A hydraulic ram lifts the forks of a pallet truck by pushing up on a pin. Two of these ribs, 25 mm apart, carry the pin and pass its force into the steel backrest plate.

Use the backrest's front face and the floor as datums, forks raised. The pin is 20 mm in diameter, 65 mm ahead of the face and 660 mm up. A level plate lies across the ribs' tops at 695 mm. The ram's barrel, 68 mm across, stands upright midway between the ribs' planes, also 65 mm ahead of the face. Its top is at 508 mm, and the ribs travel 120 mm down past it.

The ram's force reaches 28.5 kN at the relief valve, shared by both ribs. The bores must line up after the frame is joined. Indoor use; 600 ribs a year.

Each rib takes 14.25 kN upward, 65 mm out from the backrest. A short bracket would concentrate that couple at its ends, so the rib has a long tail: it is joined to the backrest from 260 to 695 mm, 435 mm of seam.

It is cut by laser from 15 mm S355 and welded, and the pin's bore is reamed through both ribs afterwards.

The arm that holds the pin reaches 90 mm from the backrest and is 60 mm high, up to the cross plate. Where it meets the tail, the force acts 37 mm away: 14,250 × 37 / 9,000 = 59 MPa.

The tail must pass the barrel as the forks go down. It is 28 mm deep, which leaves about 5 mm to the barrel, and narrows to 15 mm at the lower end. A 12 mm radius eases the inner corner under the arm.

The model, in FreeCAD:

```python
"""Head rib, seen from the side: x = 0 is the backrest's rear face, so its front face is at x = -20; y is the height above the floor."""

import FreeCAD as App
import Part
from FreeCAD import Vector

SLAB = 20
PLATE = 15
CROSSBAR_Z = 695
CYLINDER_HEAD = Vector(-85, 660, 0)
EYE_R = 25
PIN_D = 20


def outline(points):
    """A polygon face in the XY plane."""
    points = [Vector(x, y, 0) for x, y in points]
    return Part.Face(Part.makePolygon(points + points[:1]))


front, under = CYLINDER_HEAD.x - EYE_R, CYLINDER_HEAD.y - EYE_R
side = outline([(-SLAB, 260), (-SLAB, CROSSBAR_Z), (front, CROSSBAR_Z), (front, under), (-48, under), (-48, 440), (-35, 260)])
part = side.extrude(Vector(0, 0, PLATE))

# the two upright edges at the underside of the eye
corners = [e for e in part.Edges
           if abs(e.CenterOfMass.y - under) < 0.01 and abs(e.CenterOfMass.z - PLATE / 2) < 0.01]
part = part.makeFillet(12, corners)
part = part.cut(Part.makeCylinder(PIN_D / 2, PLATE + 2, CYLINDER_HEAD - Vector(0, 0, 1)))

result = part
Part.show(result)
```
